A robot's wrist brake stops the motor shaft by a pin that rises beside it. Design the wheel that the pin catches.

It sits loosely on a Ø20 shaft, between two friction linings, 20.6 inside and 28 outside, which are bonded to its faces. They let it slip at 1.0 N m at most. The shaft turns at up to 3,030 rpm.

The pin is Ø7.94, hardened, parallel to the shaft and 24 mm from its axis. Its top moves from z 0 to z 2.5, and the wheel's underside lies at z 0.5. A Ø2.5 rod stands on the pin, 27 mm from the shaft's axis, and passes through the wheel's level whenever the pin is down; nothing may touch it. The shaft may turn by 120° before it is caught. Three go into each arm, so 18,000 a year.

The wheel is flat, takes blows on its edges and is needed by the thousand: C45 strip, blanked, then hardened, tumbled and blackened.

Three arms give the 120° allowed and leave wide gaps for the pin. The plate is 2 mm thick, so the raised pin covers almost its whole edge. A Ø32 hub backs the linings, and the bore of 20.3 runs free on the shaft.

The arms' reach needs care. They end at radius 24.95, which clears the rod by 0.8 mm. The pin then meets an arm's straight flank 22.8 mm out, before the 1 mm round at the tip begins. So the force, 1.0 / 0.0228 = 44 N, is square to the flank. The flank lies 18° off the pin's own radius, so 44 × sin 18° = 14 N of it push the pin outward; on the round it would be more. Each arm is 7 mm wide, with 2 mm rounds where it joins the hub.

CAD program (FreeCAD, mm):

```python
"""Wrist brake star. Its underside is at z 0 here, which is z 0.5 in the brief."""

import math
import FreeCAD as App
import Part
from FreeCAD import Vector

STAR = 2
STAR_ARMS = 3
STAR_ARM = 7
STAR_CORNER = 1
ROD_D = 2.5
ROD_OFFSET = 3
ROD_ROOM = 0.8
JOURNAL = 20
PIN_R = 24
STAR_HUB = 16

rod_r = PIN_R + ROD_OFFSET

tip = rod_r - ROD_D / 2 - ROD_ROOM
axis = Vector(0, 0, 1)

star = Part.makeCylinder(STAR_HUB, STAR)
arm = Part.makeBox(tip, STAR_ARM, STAR, Vector(tip / 2, -STAR_ARM / 2, 0))
star = star.multiFuse([arm.rotated(Vector(), axis, i * 360 / STAR_ARMS) for i in range(STAR_ARMS)])
# The disc's seam is turned away from the arms
star = star.common(Part.makeCylinder(tip, STAR).rotated(Vector(), axis, 180)).removeSplitter()

for r, radius in ((STAR_HUB, 2), (tip, STAR_CORNER)):
    corners = [edge for edge in star.Edges
               if edge.BoundBox.ZLength > STAR / 2
               and abs(math.hypot(edge.CenterOfMass.x, edge.CenterOfMass.y) - r) < 0.01]
    star = star.makeFillet(radius, corners)

star = star.cut(Part.makeCylinder(JOURNAL / 2 + 0.15, STAR))

result = star
Part.show(result)
```
